A hydraulic valve sits inside each leg beam of a demolition robot, behind an opening in the beam's outer face. Rubble would wreck it, yet a fitter must be able to get at it with a spanner.

Requirements, from the centre of the opening:

- close an opening 180 mm wide and 96 mm high with 12 mm corners
- use the four M8 threaded holes in the beam's face, 216 mm apart across and 118 mm apart in height
- stay within 300 mm of width and 180 mm of height
- bear a block of rubble that presses on the middle with 5 kN
- withstand water, mud and concrete dust
- 80 pieces a year

A flat plate does the job. It is laser-cut from S235 and painted, with no fold to dent or trap dirt.

At 250 × 150 mm it laps the opening by 35 mm at the ends and 27 mm above and below. That covers the screw pattern, with 16 mm or more from each hole's centre to the edge. The corners have an 8 mm radius, so that they do not catch.

Rubble sets the thickness. With 5 kN in the middle, the plate bends over the 96 mm height of the opening: 5,000 × 96 / 4 = 120,000 N mm. If 150 mm of its length shares that, 5 mm of steel sees 192 MPa, under the yield strength of 235; 4 mm would see 300. The four holes are 9 mm, which gives M8 screws 0.5 mm of play all round.

CAD program (CadQuery, mm):

```python
"""Beam cover."""

import cadquery as cq

CLEARANCE = {4: 4.5, 6: 6.6, 8: 9, 10: 11, 12: 13.5, 16: 17.5, 20: 22}
BEAM_COVER = (250, 150, 5)
BEAM_COVER_SCREWS = (216, 118)

width, height, t = BEAM_COVER

result = (
    cq.Workplane("XY")
    .box(width, height, t, centered=(True, True, False))
    .edges("|Z")
    .fillet(8)
    .faces(">Z")
    .workplane(origin=(0, 0, t))
    .rarray(*BEAM_COVER_SCREWS, 2, 2)
    .hole(CLEARANCE[8])
)
```
